Mount a small display upright in the chest of a robot whose skin is neither flat nor upright.

Datum: the skin's outer face at the middle of its window, which is 141 x 89 mm with 5.5 mm corners. The skin is 3 mm ABS. At the window's lower edge it lies 3 mm ahead of the datum, at the upper edge 6 mm behind, and 70 mm to either side it falls back 6.5 mm.

The display shows 128 x 76 mm. Its body is 133 x 81 mm and 26.3 mm deep, in front of a mounting flange with four M3 holes on 148 x 44 mm. A clear acrylic pane of 134 x 82 x 2 mm protects it. The display must be replaceable from inside. Guests will poke at it, and it is wiped daily. 200 a year.

The frame has to turn a leaning, curved window into a flat upright seat, so its depth differs at every point. Sintered PA12 does that without a tool.

The front face is flat and stands 5 mm ahead of the skin at the middle, so even at the lower edge it is nearly 2 mm proud. The frame is 140 x 88 mm and 32 mm deep. A 1.5 mm lip round the 128 x 76 mm opening takes the pane, which is glued to it from behind; 1 mm of air behind the pane keeps a poke off the display, if the pane is 3 mm thick. The brief's 2 mm acrylic, held at its edges over 128 x 76 mm, bends by 1 mm under about 25 N at the middle, and a finger can push with 50 N; 3 mm takes about 80 N to bend as far. The pane's designer is therefore asked for 134 x 82 x 3 mm, and the frame's depth allows for it: lip 1.5, glue 0.2, pane 3, air 1 and display 26.3 mm make 32 mm.

Behind the skin a flange, 10 mm wider at each side and 6 mm above and below, is bonded with a 0.2 mm glue line. Its sides are deep enough for four heat-set M3 inserts in the flat back, so the display unscrews from inside. The front edges are rounded by 2 mm for wiping.

The model, in build123d:

```python
"""Screen bezel, drawn in its place on the robot: the origin lies on the floor under the robot, which faces -y, with z up. The brief's datum is at (0, -230, 889)."""

import functools
import math
from bisect import bisect
from build123d import *

WALL = 3  # formed ABS
BOND = 0.2  # elastic glue line
FLARE = 0.15  # slope of a forming tool beyond the trim line
FRONT = [(70, -299, 192, -220), (140, -297, 191, -220), (250, -291, 186, -220), (350, -286, 183, -220), (450, -279, 179, -219), (550, -268, 169, -219), (620, -258, 156, -219), (690, -247, 134, -219), (760, -238, 115, -219), (850, -233, 109, -218), (900, -229, 108, -213), (950, -221, 109, -205), (989, -214, 114, -197)]
CHEST_R = 58
CHEST_TURN = (10, 83)
SCREEN, SCREEN_AT = (128, 76), (0, -235, 889)
BEZEL, BEZEL_DEPTH, BEZEL_LIP = (140, 88, 5), 32, 1.5
PANE, LCD_HOLES = (134, 82, 3), (148, 44)  # a pane of 2 mm would bend onto the display under a finger
INSERT_L = {3: 5, 4: 8, 5: 8}
FROM_ABOVE = (Align.CENTER, Align.CENTER, Align.MAX)


def eased(table, z):
    """The row of a table at height z, on curves that pass through its rows and never overshoot them."""
    k = min(max(bisect([r[0] for r in table], z) - 1, 0), len(table) - 2)
    rate = lambda j, i: (table[j + 1][i] - table[j][i]) / (table[j + 1][0] - table[j][0])

    def slope(j, i):
        p, q = rate(max(j - 1, 0), i), rate(min(j, len(table) - 2), i)
        return 2 * p * q / (p + q) if p * q > 0 else 0

    h = table[k + 1][0] - table[k][0]
    t = (z - table[k][0]) / h
    return [(1 + 2 * t) * (1 - t) ** 2 * table[k][i] + t * (1 - t) ** 2 * h * slope(k, i) + t * t * (3 - 2 * t) * table[k + 1][i] + t * t * (t - 1) * h * slope(k + 1, i) for i in range(1, len(table[0]))]


def spaced(a, b, count):
    return [a + (b - a) * k / (count - 1) for k in range(count)]


def four(pitch, x=0, y=0):
    return [(x + i * pitch[0] / 2, y + j * pitch[1] / 2) for i in (1, -1) for j in (1, -1)]


def whole(half):
    """The corners of a symmetric outline, from those of its right half."""
    return [*half, *((-x, y, r) for x, y, r in half[::-1] if x)]


def outline(corners, inset=0.0):
    """A face within corners (u, v, radius) that run anticlockwise, moved in by inset."""
    points, bends = [Vector(c[:2]) for c in corners], []
    for k, corner in enumerate(points):
        a, b = (corner - points[k - 1]).normalized(), (points[(k + 1) % len(points)] - corner).normalized()
        turn = math.atan2(a.cross(b).Z, a.dot(b))
        inward = (Vector(-a.Y, a.X) + Vector(-b.Y, b.X)).normalized()
        corner = corner + inward * (inset / math.cos(turn / 2))
        radius = corners[k][2] - math.copysign(1, turn) * inset if corners[k][2] else 0
        reach = radius * abs(math.tan(turn / 2))
        bends.append((corner - a * reach, corner + inward * math.copysign(radius / math.cos(turn / 2) - radius, turn), corner + b * reach))
    edges = []
    for k, bend in enumerate(bends):
        edges.append(Edge.make_line(bends[k - 1][2], bend[0]))
        if corners[k][2]:
            edges.append(Edge.make_three_point_arc(*bend))
    return Face(Wire(edges))


def drafted(corners, plane, start, end, draft=0, inset=0.0):
    """An outline on a plane, drawn from start to end along its normal, and narrowing by the draft."""
    if not draft:
        return Solid.extrude(plane.offset(start) * outline(corners, inset), plane.z_dir * (end - start))
    slope = math.tan(math.radians(draft))
    return Solid.make_loft([plane.offset(h) * outline(corners, inset + h * slope).outer_wire() for h in (start, end)], ruled=True)


def window(size, z, y, x=0):
    """A rounded rectangle at height z, drawn through the range y."""
    w, h, r = size
    return drafted(whole([(w / 2, -h / 2, r), (w / 2, h / 2, r)]), Plane.XZ.shift_origin((x, 0, z)), -y[1], -y[0])


def longer(a, m, b, extra):
    """Start, middle and end of the level arc through a, m and b, carried on at both ends."""
    arc = Edge.make_three_point_arc(a, m, b)
    angle = math.copysign(math.degrees(extra / arc.radius), (a - m).cross(m - b).Z)
    centre = arc.arc_center
    return centre + (a - centre).rotate(Axis.Z, -angle), arc @ 0.5, centre + (b - centre).rotate(Axis.Z, angle)


def bulge(arcs, inset, inward, depth):
    """A solid lofted through level arcs, moved in by inset square to its skin, and closed by drafted sides and a flat back at depth along inward."""
    wires = []
    for k, row in enumerate(arcs):
        centre = Edge.make_three_point_arc(*row).arc_center
        radial = [(p - centre).normalized() for p in row]
        rise = [b - a for a, b in zip(arcs[max(k - 1, 0)], arcs[min(k + 1, len(arcs) - 1)])]
        lean = [math.atan2(-d.dot(r), d.Z) for d, r in zip(rise, radial)]
        drop = inset * math.sin(lean[1])
        a, m, b = (p - r * ((inset - drop * math.sin(t)) / math.cos(t)) - Vector(0, 0, drop) for p, r, t in zip(row, radial, lean))
        c, d = (p + (Vector(inward) + (p - q).normalized() * FLARE) * (depth - p.dot(Vector(inward))) for p, q in ((b, a), (a, b)))
        wires.append(Wire([Edge.make_three_point_arc(a, m, b), Edge.make_line(b, c), Edge.make_line(c, d), Edge.make_line(d, a)]))
    return Solid.make_loft(wires)


def shell_arc(table, z, recede=0.0):
    middle, x, y = eased(table, min(z, table[-1][0]))
    row = longer(Vector(-x, y, z), Vector(0, middle, z), Vector(x, y, z), 45)
    centre = Edge.make_three_point_arc(*row).arc_center
    return [p + (centre - p).normalized() * recede for p in row]


@functools.cache
def front_body(inset=0.0):
    top, (start, end) = FRONT[-1][0], map(math.radians, CHEST_TURN)
    upright = [shell_arc(FRONT, z) for z in (*spaced(FRONT[0][0], top - 70, 26), top - 45, top - 25, top - 10)]
    turned = [shell_arc(FRONT, top + CHEST_R * (math.sin(t) - math.sin(start)), CHEST_R * (math.cos(start) - math.cos(t))) for t in spaced(start, end, 11)]
    return bulge(upright + turned, inset, (0, 1, 0), -60)


def holes(places, d, depth):
    """Flat-bottomed holes down the z of each place."""
    with Locations(*places):
        Cylinder(d / 2, depth, align=FROM_ABOVE, mode=Mode.SUBTRACT)


def insert_holes(places, thread):
    holes(places, thread + 1, INSERT_L[thread] + 2)


def facing(way, *points):
    """Places whose z points that way."""
    return [Plane(p, z_dir=way).location for p in points]


def lcd_places():
    return facing((0, 1, 0), *((x, SCREEN_AT[1] + BEZEL_DEPTH, z) for x, z in four(LCD_HOLES, 0, SCREEN_AT[2])))


_, y, z = SCREEN_AT
with BuildPart() as part:
    add(window(BEZEL, z, (y, y + BEZEL_DEPTH)))
    fillet(part.edges().group_by(Axis.Y)[0], 2)
    add(front_body(WALL + BOND) & window((BEZEL[0] + 20, BEZEL[1] + 12, 8), z, (y, y + BEZEL_DEPTH)))  # flange
    add(window((*SCREEN, 1), z, (y - 1, y + 5)), mode=Mode.SUBTRACT)
    add(window((PANE[0] + 2, PANE[1] + 2, 2), z, (y + BEZEL_LIP, y + 40)), mode=Mode.SUBTRACT)
    insert_holes(lcd_places(), 3)

result = part.part
```
